Design the output gear that turns the brush roller of a robot vacuum cleaner. The owner pulls the roller out to remove hair, so the coupling must join and part by hand. Zero is the gearbox's outer face; plus is into the box.
- Ball bearing 8 x 16 x 5 mm, from +1.8 to +6.8 mm.
- Ball bearing 4 x 9 x 4 mm, from +12.8 to +16.8 mm.
- Driving gear: nylon, module 0.6, 35 teeth, profile shift -0.3, 17.7 mm away, from +8.5 to +12.5 mm. The output turns 35/24 times as fast.
- The roller's square peg, 4.4 mm across with 0.6 mm corners, reaches in to +3 mm.
- A wall from -2 to 0 mm has an 8.6 mm hole round the shaft; the roller's end face lies at -4 mm and carries a felt washer, 2 mm thick with an 8.4 mm hole, which rubs on the wall.
- 0.15 N·m at most, 1,145 rpm, dust and hair outside.
- 200,000 a year.

Gear, shaft and coupling become one acetal moulding, so nothing can slip between the teeth and the roller. The ratio gives 24 teeth. They carry 0.15 / 0.0072 = 21 N on 4 mm of face, about 22 MPa with a form factor of 0.4.

The teeth lie between the two bearings, which keeps the mesh square. The large seat grows from 8.00 to 8.09 mm toward its shoulder, so the ring starts easily and ends tight. The small journal is 4.04 mm, a light press fit.

The socket is 4.65 mm square at its mouth, with a conical lead-in, so the roller finds it by feel. It starts at -2.8 mm, clear of the roller's face, and gives the peg about 5 mm behind the lead-in. It continues to +10.5 mm, which also cores out the gear's thick middle.

The weak place is the neck just outside the large bearing, with 0.8 mm left beyond the socket's corners. It stays under 7.9 mm across, to clear the wall's hole.

The part in CadQuery (millimetres):

```python
"""Roller gear. The last gear, between two ball bearings, with the square socket that drives the roller."""

import math
import cadquery as cq

THIN = 2
DRAFT = 0.6
ROLLER_TRAIN = [(0.5, 10, 44, 0.4), (0.6, 13, 35, 0.3), (0.6, 35, 24, -0.3)]
THINNING = 0.05  # of each tooth, for backlash
CASE_WALL = 1.8
CASE_RIM = 12.8
HIGH_GEARS = (8.5, 12.5)
ROLLER_PEG = 4.4
ROLLER_LEAN = 42  # turns the socket against the teeth; any angle serves, as the roller is turned until its peg enters
HUB_BEARING, LID_BEARING = (16, 8, 5), (9, 4, 4)  # 688 and 684: outside, bore, width


def polar(r, angle):
    return r * math.cos(math.radians(angle)), r * math.sin(math.radians(angle))


def teeth(plane, module, count, shift, turn=0):
    """Involute teeth of 20 degrees, the first on +x."""
    pitch, alpha = module * count / 2, math.radians(20)
    base, root, tip = pitch * math.cos(alpha), pitch - module * (1.25 - shift), pitch + module * (1 + shift)
    involute = lambda a: math.tan(a) - a
    thick = module * (math.pi / 2 + 2 * shift * math.tan(alpha)) - THINNING
    half = lambda r: math.degrees(thick / 2 / pitch + involute(alpha) - involute(math.acos(min(base / r, 1))))
    middle, step = (base + tip) / 2, 360 / count
    profile = plane.moveTo(*polar(root, turn - half(base)))
    for k in range(count):
        a = turn + k * step
        profile = (
            profile.lineTo(*polar(base, a - half(base)))
            .threePointArc(polar(middle, a - half(middle)), polar(tip, a - half(tip)))
            .threePointArc(polar(tip, a), polar(tip, a + half(tip)))
            .threePointArc(polar(middle, a + half(middle)), polar(base, a + half(base)))
            .lineTo(*polar(root, a + half(base)))
            .threePointArc(polar(root, a + step / 2), polar(root, a + step - half(base)))
        )
    return profile.close()


def turned(*profile):
    """A profile of (r, z), revolved about z."""
    return cq.Workplane("XZ").polyline(profile).close().revolve(360, (0, 0, 0), (0, 1, 0))


face, r, shoulder = -THIN - 0.8, HUB_BEARING[1] / 2 + 0.02, CASE_WALL + HUB_BEARING[2]
collar, pin, end = LID_BEARING[1] / 2 + 0.7, LID_BEARING[1] / 2 + 0.02, CASE_RIM + LID_BEARING[2]

# A gap faces the driving gear, on -x.
module, _, count, shift = ROLLER_TRAIN[2]
gear = teeth(
    cq.Workplane("XY").workplane(offset=HIGH_GEARS[0]), module, count, -shift, 180 + 180 / count
).extrude(HIGH_GEARS[1] - HIGH_GEARS[0])

shaft = turned(
    (0, face),
    (r - 0.45, face),
    (r - 0.15, face + 0.3),
    (r - 0.1, CASE_WALL - 0.4),
    (r - 0.02, CASE_WALL),
    (r + 0.025, shoulder),
    (r + 0.9, shoulder),
    (r + 1, HIGH_GEARS[0]),
    (collar, HIGH_GEARS[0]),
    (collar, CASE_RIM),
    (pin, CASE_RIM),
    (pin, end - 0.3),
    (pin - 0.3, end),
    (0, end),
)

socket = (
    cq.Workplane("XY")
    .workplane(offset=face)
    .placeSketch(cq.Sketch().rect(ROLLER_PEG + 0.25, ROLLER_PEG + 0.25).vertices().fillet(0.6))
    .extrude(HIGH_GEARS[1] - THIN - face, taper=DRAFT)
    .rotate((0, 0, 0), (0, 0, 1), ROLLER_LEAN)
)
lead_in = turned((0, face), (3.1, face), (2.3, face + 0.8), (0, face + 0.8))

result = gear.union(shaft).cut(socket).cut(lead_in)
```
